When an unloaded 1,200 kg transport robot breaks down, it is dragged out by an M12 eye bolt with an 18 mm thread, screwed into the end of its frame; with all tyres skidding the pull is about 7 kN. The frame ends there in a box beam 100 mm wide and 140 mm high, with 8 mm walls and R12 corners, which this part closes. From the beam's centre, the eye sits 50 mm up on the middle line, two M4 screws for a 2 mm cover sheet sit at the same height 20 mm to either side, and a welded 50 x 50 mm angle, 80 mm long, covers the outer face from 24 mm below to 26 mm above; 80 are needed a year.

A closing plate alone could be thin, but this one has to hold the towing thread. At 15 mm it gives the M12 eye 1.25 diameters of engagement; a 6 mm plate would hold it by little more than three turns. The eye's 18 mm thread, less 2 mm of cover sheet, fills the whole depth.

The plate is laser-cut from S355, like the beam it is welded to. Its outline repeats the beam's 100 x 140 mm with R12 corners, so nothing stands out beyond the tube.

The eye's hole lies 50 mm above the centre. That is clear of the angle below it, and 12 mm from the inner face of the beam's top wall, so the pull passes into that wall over a short lever. The M12 and the two M4 threads run right through. They are tapped after welding, so heat and spatter cannot spoil them.

CAD program (CadQuery, mm):

```python
"""Tow plate. Closes the end of the frame's box beam. The towing eye screws into it from outside, through the cover sheet."""

import cadquery as cq

BAND_Z = 175
LINER_SCREW_Z = 155
BEAM_W = 100
BEAM_H = 140
BEAM_R = 12
BEAM_Z = BAND_Z - BEAM_H / 2
TOW_T = 15
PAIR = 20  # half the pitch of the cover sheet's two screws

END_CAP_HOLES, TOW_HOLE = [(s * PAIR, LINER_SCREW_Z - BEAM_Z) for s in (-1, 1)], [(0, LINER_SCREW_Z - BEAM_Z)]


def end_plate(t):
    return (
        cq.Workplane("XY")
        .rect(BEAM_W, BEAM_H)
        .extrude(t)
        .edges("|Z")
        .fillet(BEAM_R)
        .cut(cq.Workplane("XY").pushPoints(END_CAP_HOLES).circle(4 / 2).extrude(t))
    )


blank = end_plate(TOW_T)
plate = blank.cut(cq.Workplane("XY").pushPoints(TOW_HOLE).circle(12 / 2).extrude(TOW_T))

result = plate
```
